Below each rear motor of a crop-spraying drone hangs a spinning-disc atomiser, and this piece holds it down in the airflow. At the top it meets a ring seat, 45 mm inside and 53 mm outside, with M4 threads 31 mm to either side of its centre. The atomiser's housing is glued on below: its socket is 18 mm deep, tapers from 33.3 to 32.9 mm, and has its floor 155 mm under the seat. The disc turns 266 mm under the seat. The motor's cable runs down the middle and needs room for a coil of slack about 20 mm across. Handling and tall crops can push the disc sideways with 100 N. Spray covers everything; 10,000 are made a year.

A tube is the natural shape, since it is stiff in every direction and hides the cable. In glass-filled PA6 it can be moulded with its flange in one piece, and the core draws out through the wide top.

The outside starts at 48 mm on the seat, steps down to 35 mm and tapers by 0.6° to 32.8 mm, which enters the glued socket. The wall is 2.5 mm throughout, so the bore is at least 27.8 mm and takes the coiled slack.

A 100 N knock at the disc bends the tube below the step by 100 N × 0.214 m = 21 N m. The section modulus there is 1,940 mm³, so the stress is 11 MPa. The wide collar rests on the ring seat all the way round, and its flange, 4.5 mm thick, runs out into two ears for the M4 screws. After a harder blow the stalk can be unscrewed and replaced, together with the housing glued to it.

The model, in FreeCAD:

```python
"""Stalk, drawn as it hangs, with z up. z = 0 is the axis of the drone's arm; the ring seat lies 50 mm below it, at z = -50."""

import FreeCAD as App
import Part
from FreeCAD import Vector
from math import cos, radians, sin, sqrt, tan


def rise(run, angle):
    return run * tan(radians(angle))


def polar(r, angle):
    return r * cos(radians(angle)), r * sin(radians(angle))


def circle_of(r, count, start=0):
    return [polar(r, start + k * 360 / count) for k in range(count)]


DRAFT, CORE_DRAFT, PLASTIC_DRAFT = 1.0, 2.0, 0.6
CLEARANCE = {3: 3.4, 4: 4.5, 5: 5.5, 6: 6.6, 8: 9.0}
STALK_TOP = -50
STALK_SCREW = 31
STALK_FOOT = 4.5
COLLAR_D, COLLAR_END, STALK_D, STALK_END, STALK_WALL = 48, -94, 35, -205, 2.5


def belt(z, *rounds):
    """The outline at height z round circles (x, y, r), listed anticlockwise."""
    following = [*rounds[1:], rounds[0]]
    ends = []
    for (xa, ya, ra), (xb, yb, rb) in zip(rounds, following):
        a, b = Vector(xa, ya, z), Vector(xb, yb, z)
        along = b - a
        lean, way = (ra - rb) / along.Length, along * (1 / along.Length)
        out = way * lean + Vector(way.y, -way.x, 0) * sqrt(1 - lean * lean)
        ends.append((a + out * ra, b + out * rb))
    edges = []
    for (start, end), (onward, _), (x, y, r) in zip(ends, [*ends[1:], ends[0]], following):
        centre = Vector(x, y, z)
        middle = (end - centre) + (onward - centre)
        middle = centre + middle * (r / middle.Length)
        edges.append(Part.LineSegment(start, end).toShape())
        edges.append(Part.Arc(end, middle, onward).toShape())
    return Part.Wire(edges)


def turned(profile):
    """Stacks cones about z through an outline of (r, z), listed from the top down."""
    cones = [Part.makeCone(rb, ra, za - zb, Vector(0, 0, zb))
             for (ra, za), (rb, zb) in zip(profile, profile[1:])]
    return cones[0].multiFuse(cones[1:])


def stalk_r(z):
    return STALK_D / 2 - rise(COLLAR_END - 8 - z, PLASTIC_DRAFT)


def foot_outline(z, inset):
    middle, ear = COLLAR_D / 2 + 1 - inset, 7 - inset
    return belt(z, (0, 0, middle), (STALK_SCREW, 0, ear), (0, 0, middle), (-STALK_SCREW, 0, ear))


collar, neck = COLLAR_D / 2 - rise(STALK_TOP - COLLAR_END, DRAFT), COLLAR_END - 8
outside = [(COLLAR_D / 2, STALK_TOP), (collar, COLLAR_END), (stalk_r(neck), neck), (stalk_r(STALK_END), STALK_END)]
inside = [(r - STALK_WALL, z + (k in (1, 2))) for k, (r, z) in enumerate(outside)]
screws = circle_of(STALK_SCREW, 2)

foot_end = STALK_TOP - STALK_FOOT
foot = Part.makeLoft([foot_outline(STALK_TOP, 0), foot_outline(foot_end, rise(STALK_FOOT, CORE_DRAFT))], True, True)
holes = [Part.makeCylinder(CLEARANCE[4] / 2, STALK_FOOT, Vector(x, y, foot_end)) for x, y in screws]

stalk = turned(outside).fuse(foot).removeSplitter()
stalk = stalk.cut([turned(inside), *holes]).removeSplitter()

result = stalk
Part.show(result)
```
